Where the two legs of a scissor lift cross, they turn on a pin. The lift belongs to a greenhouse harvesting robot.

- The legs lie side by side and measure 68 mm over their outer faces.
- Each has a composite bush of 20.06 mm bore and 20 mm length; the bushes' middles are 23.3 mm apart. From the bushes to the outer faces the bore is 23 mm.
- Load: up to 1 kN across the pin. The legs turn about 70 degrees against each other, slowly.
- Outside the outer leg only 13 mm is free, up to the lift's channel, whose end the pin passes when the scissor is put in. In place, the pin stays over 100 mm short of that end, and nothing stands beside it. Inside the inner leg there is plenty of room.
- It must come out for service without cutting or grinding.
- Warm, damp air and no grease. 100 a year.

The bushes set the shank at 19.98 mm, which leaves 0.08 mm to turn in. Strength is no issue: 1 kN over half of 23.3 mm bends it with 11.7 N m, or 15 MPa.

A plain head sits on the tight outer side: 30 mm across, wider than the 23 mm bore it closes, and 10 mm thick, so 3 mm stays free to the channel. The other end has a groove, 19 mm in diameter and 1.3 mm wide, for a standard circlip, which comes off with pliers from the roomy side. With the bed propped, the pin then slides outward, clear of the channel's end. The groove begins 70.3 mm from the head. That is 68 mm of legs, a 2 mm support washer and 0.3 mm of play, so the clip never clamps the joint.

The pin is turned from 420 stainless bar for the damp. The black finish adds next to nothing to the fit.

The model, in build123d:

```python
"""Centre pin."""

import math
from build123d import *

FLAT_RINGS = {"Pivot shim": (20.1, 28, 1), "Roller shim": (8.1, 14, 1), "Support washer": (20.1, 28, 2), "Axle washer": (10.5, 30, 2.5)}  # bore, outside, thickness
SHIM_T, SUPPORT_T, AXLE_WASHER_T = (FLAT_RINGS[name][2] for name in ("Pivot shim", "Support washer", "Axle washer"))
LEG_W = 30
INNER_LEG_X, OUTER_LEG_X = 134, 172
PIN_D = 20
CIRCLIPS = {12: (11.5, 1.1, 1), 20: (19, 1.3, 1.2)}  # DIN 471: groove's diameter and width, ring's thickness
END_PLAY = 0.3


def outline(corners, plane=Plane.XY):
    """A flat face through corners (u, v), or (u, v, radius) where they are rounded."""
    if sum(a[0] * b[1] - a[1] * b[0] for a, b in zip(corners, corners[1:] + corners[:1])) < 0:
        corners = corners[::-1]
    face = Face(Wire.make_polygon([corner[:2] for corner in corners]))
    for u, v, radius in (corner for corner in corners if len(corner) == 3):
        face = face.fillet_2d(radius, [min(face.vertices(), key=lambda p: math.dist((p.X, p.Y), (u, v)))])
    return plane * face


def turned(profile):
    """Half section of a round piece about z, from (diameter, z); a third number is a chamfer, a negative one a radius."""
    points, corners = [Vector(p[0] / 2, p[1]) for p in profile], []
    for k, (here, given) in enumerate(zip(points, profile)):
        size = given[2] if len(given) == 3 else 0
        if size > 0:
            corners += [tuple(here + (beside - here).normalized() * size)[:2] for beside in (points[k - 1], points[(k + 1) % len(points)])]
        else:
            corners.append((here.X, here.Y, -size) if size else (here.X, here.Y))
    return outline(corners, Plane.XZ)


def journal(clip, size=PIN_D):
    """A pin from its shoulder at z = 0, with a circlip groove at z = clip."""
    d, (groove, width, _) = size - 0.02, CIRCLIPS[size]
    return [(d, 0), (d, clip), (groove, clip), (groove, clip + width), (d, clip + width), (d, clip + 4, 0.4), (0, clip + 4)]


CENTRE_GRIP = OUTER_LEG_X - INNER_LEG_X + LEG_W + SUPPORT_T + END_PLAY

with BuildPart() as pin:
    revolve(turned([(0, -10), (30, -10, 1.5), (30, 0), *journal(CENTRE_GRIP)]), Axis.Z)

result = pin.part
```
